- Job: turns the pull of a pruner's moving handle into the pull on its cutting rod.
- Datum: pivot axis; x forward along the handle, z up.
- Pivot: 8 mm journal in two bushes, 10 mm outside and 5 mm long, between housing cheeks 22 mm apart.
- Rod: 8 mm, held by a 14 × 20 mm cross pin at (−37.4, −37.2) in two bushes, 16 mm outside and 5 mm long. The rod leaves forward and swings with the lever's 70° of travel.
- Handle: bore 29.6 × 18.6 mm, starting at (−94.6, −72); M5 screw 100 mm along, on top.
- Bumper: 21 × 19 mm pad centred at (−53.7, −39.8), facing back and 28° up. Two barbed 4 mm stems, at its centre and 7 mm lower, suit a 4.6 mm wall.
- Stops: the housing meets the front on a line 11.5 mm from the pivot, running back 33.5° from vertical on its way down, and the heel at (−88, −50).
- Loads: 300 N by hand, 600 mm from the pivot; 4.2 kN at the rod.
- Outdoors; 20,000 a year.

An elbow with two cheeks suits this job: the rod pulls between them, so the cross pin is held on both sides. I die-cast it in A380, with one slide for the channel and one for the spigot, and powder coat it.

The body is 21 mm wide, leaving 0.5 mm to each housing cheek at the pivot. The channel is about 9.2 mm wide at the cross pin, so the 8 mm rod passes and nearly 6 mm of cheek remains for each 5 mm bush. Bush pressure is 4.2 kN/80 mm² = 52 MPa at the pivot and 30 MPa at the cross pin.

The back wall is 4.6 mm, as the bumper's stems need. Pockets in both sides of the heel leave a 3 mm web and keep the casting's walls even.

The spigot reaches 160 mm into the tube, 60 mm past the screw. At its root, 150 N m gives about 93 MPa. The root fillets are the weak spot and must be load tested.

The model, in FreeCAD:

```python
"""Lever."""

import math
import FreeCAD as App
import Part
from FreeCAD import Vector

M5 = 5
DRAFT = 1.5
POCKET_DRAFT = 4
EDGE_R = 1.5
ROOT_R = 1
HANDLE_H = 32
HANDLE_W, HANDLE_WALL = 21, 1.2
HANDLE_SCREW_AT = 100
SPIGOT_L, SPIGOT_PLAY, SPIGOT_CORE, CORE_DRAFT = 160, 0.6, (15.5, 10), 0.8  # reaches past the screw, to take bending off its hole
SPIGOT_WINDOW, SPIGOT_WINDOWS_AT = (20, 5), (55, 95, 135)  # through these the die's halves steady the long core
SPIGOT_ROOT_R, HANDLE_GAP = 1.4, 0.6  # the tube's end stands clear of the root's fillet
CRUSH_RIB_R, CRUSH_RIB_ANGLE = 2, 45  # four ribs take up the play, and give where the tube's bore runs small
SPIGOT_H, SPIGOT_W = (size - 2 * HANDLE_WALL - SPIGOT_PLAY for size in (HANDLE_H, HANDLE_W))
PIVOT_Z, PIVOT_D = 49, 8
ROOM_DRAFT = 1.2
SPLAY = 13.7
HEEL_X, HANDLE_Z = -94, -72
LEVER_W = 21
LEVER = [(HEEL_X, -89, 0), (-45, -89, 28), (15.5, 2.5, 11), (-1.5, 15.5, 11), (-32, -17.8, 15), (-47.5, -28, 11.5),
         (-62.4, -56.4, 10), (HEEL_X, -49, 2.5)]
POCKET, POCKET_WEB = [(-90.5, -83.5, 2.5), (-63, -83.5, 2.5), (-72, -61, 2.5), (-90.5, -56, 3)], 3
CHANNEL = [(30, -86, 0), (30, 25, 0), (-25, 22, 0), (-8.1, 3, 2), (-29, -21.3, 18), (-44, -31.2, 7),
           (-58.3, -58.5, 5), (-66.6, -62, 2), (-58, -83, 3)]
CHANNEL_W, CHANNEL_FLOOR_X, BELLY_R = 8, -66, 8
BARREL_X = -27.5
BARREL_Z = 4
BARREL_D = 14
BUSH_WALL = 1
BUMPER_AT, BACK_ANGLE, BACK_T = (-53.7, -39.8), 62.3, 4.6
BUMPER_STEMS = [(0, 0), (-7, 0)]
BUMPER_STEM_D = 4
X, Y, Z = Vector(1, 0, 0), Vector(0, 1, 0), Vector(0, 0, 1)
MOVING_GRIP = App.Placement(Vector(HEEL_X - HANDLE_GAP, 0, HANDLE_Z), App.Rotation(X, 180))
BARREL_AT = App.Rotation(Y, SPLAY).multVec(Vector(BARREL_X, 0, BARREL_Z - PIVOT_Z))
BUMPER_SEAT = App.Placement(Vector(BUMPER_AT[0], 0, BUMPER_AT[1]), App.Rotation(Y, -BACK_ANGLE))


def slope(degrees):
    return math.tan(math.radians(degrees))


def edges_at(shape, point, normal):
    """The edges that lie in the plane through point."""
    return [
        edge for edge in shape.Edges
        if all(abs((vertex.Point - point).dot(normal)) < 1e-4 for vertex in edge.Vertexes)
    ]


def outline(corners, y=0, inset=0):
    """A ring of rounded corners, parallel to XZ at y, drawn in by inset."""
    points = [Vector(c[0], y, c[1]) for c in corners]
    bends = []
    for i, corner in enumerate(points):
        radius = corners[i][2]
        back = (points[i - 1] - corner).normalize()
        ahead = (points[(i + 1) % len(points)] - corner).normalize()
        half_angle = back.getAngle(ahead) / 2
        bisector = (back + ahead).normalize()
        # outer corners tighten as the ring shrinks, inner ones widen
        shrink = inset if ahead.cross(back).y < 0 else -inset
        corner = corner + bisector * (shrink / math.sin(half_angle))
        if radius:
            radius -= shrink
        setback = radius / math.tan(half_angle)
        start, end = corner + back * setback, corner + ahead * setback
        middle = corner + bisector * (radius / math.sin(half_angle) - radius)
        bends.append((start, middle, end))
    edges = []
    for i, (start, middle, end) in enumerate(bends):
        edges.append(Part.LineSegment(bends[i - 1][2], start).toShape())
        if corners[i][2]:
            edges.append(Part.Arc(start, middle, end).toShape())
    return Part.Wire(edges)


def slot(length, width, centre, along, across, growth=0):
    """A slot's outline, widened all round by growth."""
    reach = along * ((length - width) / 2)
    radius = width / 2 + growth
    side, tip = across * radius, reach + along * radius
    return Part.Wire([
        Part.LineSegment(centre - reach + side, centre + reach + side).toShape(),
        Part.Arc(centre + reach + side, centre + tip, centre + reach - side).toShape(),
        Part.LineSegment(centre + reach - side, centre - reach - side).toShape(),
        Part.Arc(centre - reach - side, centre - tip, centre - reach + side).toShape(),
    ])


def slab(corners, y, depth, angle, radius):
    """A ring raised from y by depth (or sunk, if that is negative), with drafted sides and rounded far edges."""
    far = y - depth
    plate = Part.makeLoft([outline(corners, y), outline(corners, far, abs(depth) * slope(angle))], True, True)
    return plate.makeFillet(radius, edges_at(plate, Vector(0, far, 0), Y))


def end_draft(x):
    """What comes off a casting's rear end at x, so that it leaves the die."""
    corners = [(-1, -20), (20 * slope(DRAFT), -20), (0.02, 0), (20 * slope(DRAFT), 20), (-1, 20), (-1, -20)]
    ring = Part.makePolygon([Vector(x + dx, y, -30) for dx, y in corners])
    return Part.Face(ring).extrude(Vector(0, 0, 60))


def spigot():
    """The cast stub inside a handle, whose tube runs from x = 0 backward."""
    root_at = Vector(HANDLE_GAP, 0, 0)
    root = Part.Face(slot(HANDLE_H - 0.1, HANDLE_W - 0.1, root_at, Z, Y)).extrude(Vector(2, 0, 0))
    stub = Part.Face(slot(SPIGOT_H, SPIGOT_W, root_at, Z, Y)).extrude(Vector(-SPIGOT_L - HANDLE_GAP, 0, 0))
    stub = root.fuse(stub)
    root_edges = [
        edge for edge in edges_at(stub, root_at, X)
        if abs(edge.Vertexes[0].Y) < SPIGOT_W / 2 + 0.1
    ]
    stub = stub.makeFillet(SPIGOT_ROOT_R, root_edges)
    stub = stub.makeChamfer(0.8, edges_at(stub, Vector(-SPIGOT_L, 0, 0), X)).cut(end_draft(-SPIGOT_L))
    growth = HANDLE_W / 2 * slope(POCKET_DRAFT)
    for x in SPIGOT_WINDOWS_AT:
        window = Part.makeLoft([
            slot(*SPIGOT_WINDOW, Vector(-x, -HANDLE_W / 2, 0), X, Z, growth),
            slot(*SPIGOT_WINDOW, Vector(-x, 0, 0), X, Z),
            slot(*SPIGOT_WINDOW, Vector(-x, HANDLE_W / 2, 0), X, Z, growth),
        ], True, True)
        stub = stub.cut(window)
    return stub.fuse(crush_ribs()).removeSplitter()


def crush_ribs():
    reach = HANDLE_W / 2 - HANDLE_WALL - CRUSH_RIB_R
    rib_y = reach * math.cos(math.radians(CRUSH_RIB_ANGLE))
    rib_z = reach * math.sin(math.radians(CRUSH_RIB_ANGLE)) + (HANDLE_H - HANDLE_W) / 2
    ribs = []
    for y in (-rib_y, rib_y):
        for z in (-rib_z, rib_z):
            start = Vector(-SPIGOT_L + 1.5, y, z)
            end = start + X * (SPIGOT_L - 3)
            rib = Part.makeCylinder(CRUSH_RIB_R, SPIGOT_L - 3, start, X)
            ribs.append(rib.makeChamfer(1, edges_at(rib, start, X) + edges_at(rib, end, X)))
    return ribs


def spigot_core():
    """The spigot's tapered inside, drawn on past its open end."""
    length = SPIGOT_L + 25
    core = Part.makeLoft([
        slot(*SPIGOT_CORE, Vector(0, 0, 0), Z, Y),
        slot(*SPIGOT_CORE, Vector(-length, 0, 0), Z, Y, length * slope(CORE_DRAFT)),
    ], True, True)
    return core.makeFillet(3, edges_at(core, Vector(0, 0, 0), X))


def spigot_hollow():
    """The core and the handle screw's hole."""
    screw_hole = Part.makeCylinder(M5 / 2, HANDLE_H / 2, Vector(-HANDLE_SCREW_AT, 0, 0), Vector(0, 0, -1))
    return spigot_core().fuse(screw_hole)


def lever_body():
    """The lever's outside: the elbow, rounded underneath like its handle, with side pockets and spigot."""
    pocket = slab(POCKET, -LEVER_W / 2, (POCKET_WEB - LEVER_W) / 2, POCKET_DRAFT, EDGE_R)
    elbow = slab(LEVER, 0, LEVER_W / 2, DRAFT, EDGE_R).cut(pocket)
    belly = Part.makeBox(240, LEVER_W + 1, 120, Vector(-120, -(LEVER_W + 1) / 2, HANDLE_Z - HANDLE_H / 2))
    belly = belly.makeFillet(BELLY_R, [edge for edge in belly.Edges if edge.BoundBox.XLength > 1])
    grip = spigot()
    grip.Placement = MOVING_GRIP
    return elbow.fuse(elbow.mirror(Vector(0, 0, 0), Y)).common(belly).fuse(grip).removeSplitter()


def lever_channel():
    """The channel between the lever's cheeks, open to the front."""
    half = [(x, CHANNEL_W / 2 + (x - CHANNEL_FLOOR_X) * slope(ROOM_DRAFT)) for x in (40, -70)]
    corners = half + [(x, -y) for x, y in half[::-1]]
    ring = Part.makePolygon([Vector(x, y, -100) for x, y in corners + corners[:1]])
    room = Part.Face(ring).extrude(Vector(0, 0, 200))
    channel = Part.Face(outline(CHANNEL, -LEVER_W)).extrude(Vector(0, 2 * LEVER_W, 0)).common(room)
    root_edges = [
        edge for edge in channel.Edges
        if abs(edge.CenterOfMass.y) > 1 and edge.CenterOfMass.x < CHANNEL[0][0] - 1
    ]
    return channel.makeFillet(ROOT_R, root_edges)


hollow = spigot_hollow()
hollow.Placement = MOVING_GRIP
pivot = Part.makeCylinder(PIVOT_D / 2 + BUSH_WALL, 2 * LEVER_W, Vector(0, -LEVER_W, 0), Y)
barrel = Part.makeCylinder(BARREL_D / 2 + BUSH_WALL, 2 * LEVER_W, BARREL_AT - Y * LEVER_W, Y)
stems = [
    Part.makeCylinder(
        BUMPER_STEM_D / 2,
        3 * BACK_T,
        BUMPER_SEAT.multVec(Vector(x, y, -1.5 * BACK_T)),
        BUMPER_SEAT.Rotation.multVec(Z),
    )
    for x, y in BUMPER_STEMS
]

result = lever_body()
for tool in [lever_channel(), hollow, pivot, barrel] + stems:
    result = result.cut(tool)
result = result.removeSplitter()
Part.show(result)
```
